- One of two side plates of an excavator quick coupler: it hooks onto one bracket pin and guides a slide that locks the other.
- Datum: centre of the tool's flange; x along it, y up, z from the middle plane.
- Bracket pins: 65 mm, at (-180, 195) and (180, 195). The bracket's cheeks start at z = 130.
- Crosswise plates inside the coupler are 181.8 mm long.
- Slide: 25.4 mm thick and 190 mm long, underside at y = 245; it travels 60 mm from x = -270 and reaches z = 107.9. A wedge on it lifts the rear pin.
- Lock cylinder's pin: 29.9 mm, at (105, 302). Safety pin: 29.7 mm, at (-293, 352).
- Keep 65 mm clear of the stick's pins at (-55, 405) and (280, 405).
- Load: 166 kN from either bracket pin.
- Grit, and sliding contact at each tool change. 150 a year.

Pins and slide rub on this plate, so it is 450 HB wear steel, cut by plasma. It is 38.1 mm thick and fills the space from the cross plates to z = 129, 1 mm short of the bracket's cheek.

The front hook opens forward in a vee with flanks at 15 degrees, so the pin seats on two lines and has no play. Beneath the pin the hook is 56 mm deep: 166 kN shears it at 78 MPa. Over the rear pin is a 30 degree ramp. When the wedge lifts that pin, the ramp pushes the coupler along and draws the front pin into its vee.

The slideway is milled 18 mm deep and 26.2 mm wide, open at the rear, and leaves 20 mm of plate behind it. A 5 mm bevel along the hook's outer edge leads it between the cheeks.

Two bores take the lock cylinder's pin and the safety pin, and three 9 mm holes hold the plate for milling. The upper edge dips under the stick's pins.

The model, in FreeCAD:

```python
"""Far coupler side. x and y are the datum's; z = 0 is the outer face, 129 mm from the middle plane, and z runs inward."""

import math
import FreeCAD as App
import Part
from FreeCAD import Vector

T38 = 38.1
LEAD_IN = 1  # chamfer of bores
PLAY = 0.1  # under the slide, to the slideway's lower flank
JIG_HOLE = 9
BRACKET_PIN = 65
BRACKET_PINS = ((-180, 195), (180, 195))
ENTRY_BEVEL = 5  # on the hooks' outer edges and the bracket cheeks' inner ones
COUPLER_BACK = ((246, 332, 20), (212, 338), (185, 385, 20), (40, 385, 20), (5, 338, 30), (-118, 338, 30), (-152, 394, 15), (-304, 394), (-326, 360, 20), (-326, 236, 25))
RAMP_ANGLE = 30
VEE_ANGLE = 15
RAMP_TOP, RAMP_FOOT, RAMP_R, HEEL_X = 231, 210, 15, -232
VEE_R, VEE_TOP, HOOK_TIP, BROW_X, HOOK = 30, 233, 232, 252, ((30, RAMP_FOOT, 30), (95, 108, 40), (215, 108, 30))
SAFETY_AT = (-293, 352)
SAFETY_HOLE = 30.5
LOCK_BASE = (105, 302)
LOCK_HOLE = 30
LOCK_TRAVEL = 60
SLIDE_FROM, SLIDE_L, SLIDE_Z, SLIDE_PLAY = -270, 190, 245, 1
SLIDEWAY_DEEP, SLIDEWAY_W = 18, 26.2  # milled in each coupler side and greased from its open end
SIDE_JIG = ((-200, 360), (92, 195), (160, 360))


def turn(point, angle):
    c, s = math.cos(math.radians(angle)), math.sin(math.radians(angle))
    return point[0] * c - point[1] * s, point[0] * s + point[1] * c


def step(origin, angle, along, across=0):
    x, y = turn((along, across), angle)
    return origin[0] + x, origin[1] + y


def bearing_of(a, b):
    return math.degrees(math.atan2(b[1] - a[1], b[0] - a[0]))


def belt(*rounds):
    """The face inside a belt laid anticlockwise round circles (x, y, r): r < 0 is a hollow, and no r a sharp corner."""
    rounds = [(*c, 0)[:3] for c in rounds]
    following = rounds[1:] + rounds[:1]
    normals = [bearing_of(a, b) - math.degrees(math.acos((a[2] - b[2]) / math.dist(a[:2], b[:2]))) for a, b in zip(rounds, following)]
    edges = []
    for a, b, before, after in zip(rounds, following, normals[-1:] + normals, normals):
        if a[2]:
            sweep = (after - before) % 360 - 360 * (a[2] < 0)
            edges.append(Part.Arc(*(Vector(*step(a, before + sweep * k / 2, a[2]), 0) for k in range(3))).toShape())
        edges.append(Part.LineSegment(Vector(*step(a, after, a[2]), 0), Vector(*step(b, after, b[2]), 0)).toShape())
    return Part.Face(Part.Wire(edges))


def outline(*corners):
    """The face of an anticlockwise polygon whose corners (x, y, r) are rounded."""
    rounds = []
    for a, b, c in zip(corners[-1:] + corners, corners, corners[1:] + corners[:1]):
        bend = (bearing_of(b, c) - bearing_of(a, b) + 180) % 360 - 180
        r = math.copysign((*b, 0)[2], bend)
        rounds.append((*step(b, bearing_of(a, b), -r * math.tan(math.radians(bend / 2)), r), r))
    return belt(*rounds)


def flank(pin, normal, x=None, y=None):
    """The point at x or y of a straight face that touches a bracket pin at that bearing from its centre."""
    (px, py), (nx, ny) = step(pin, normal, BRACKET_PIN / 2), turn((1, 0), normal)
    return (x, py - (x - px) * nx / ny) if y is None else (px - (y - py) * ny / nx, y)


REAR_PIN, FRONT_PIN = BRACKET_PINS
RAMP = [(*flank(REAR_PIN, 90 - RAMP_ANGLE, y=RAMP_TOP), RAMP_R), flank(REAR_PIN, 90 - RAMP_ANGLE, y=RAMP_FOOT)]
VEE = [flank(FRONT_PIN, -90 - VEE_ANGLE, x=HOOK_TIP), (*flank(FRONT_PIN, 90 + VEE_ANGLE, y=FRONT_PIN[1]), VEE_R), (*flank(FRONT_PIN, 90 + VEE_ANGLE, y=VEE_TOP), VEE_R), (BROW_X, VEE_TOP, 12)]
COUPLER_SIDE = ((HEEL_X, RAMP_TOP), *RAMP, *HOOK, *VEE, *COUPLER_BACK)
SLIDEWAY_END = (SLIDE_FROM + SLIDE_L + LOCK_TRAVEL + SLIDE_PLAY, SLIDE_Z - PLAY + SLIDEWAY_W / 2)  # centre of its round end; the wedge draws the slide onto the lower flank


def make_coupler_side():
    side = outline(*COUPLER_SIDE).extrude(Vector(0, 0, T38))
    outer_edges = [e for e in side.Edges if e.CenterOfMass.z < 0.01]
    side = side.makeChamfer(ENTRY_BEVEL, [min(outer_edges, key=lambda e: e.CenterOfMass.y)])  # runs on round the whole hook
    slideway = belt((2 * SLIDE_FROM - SLIDEWAY_END[0], SLIDEWAY_END[1], SLIDEWAY_W / 2), (*SLIDEWAY_END, SLIDEWAY_W / 2))
    slideway.translate(Vector(0, 0, T38 - SLIDEWAY_DEEP))
    side = side.cut(slideway.extrude(Vector(0, 0, SLIDEWAY_DEEP)))
    for centre, d in ((LOCK_BASE, LOCK_HOLE), (SAFETY_AT, SAFETY_HOLE)):
        side = side.cut(Part.makeCylinder(d / 2, T38, Vector(*centre, 0)))
        side = side.cut(Part.makeCone(d / 2 + LEAD_IN, d / 2, LEAD_IN, Vector(*centre, 0)))
    for centre in SIDE_JIG:
        side = side.cut(Part.makeCylinder(JIG_HOLE / 2, T38, Vector(*centre, 0)))
    return side.removeSplitter()


result = make_coupler_side()
Part.show(result)
```
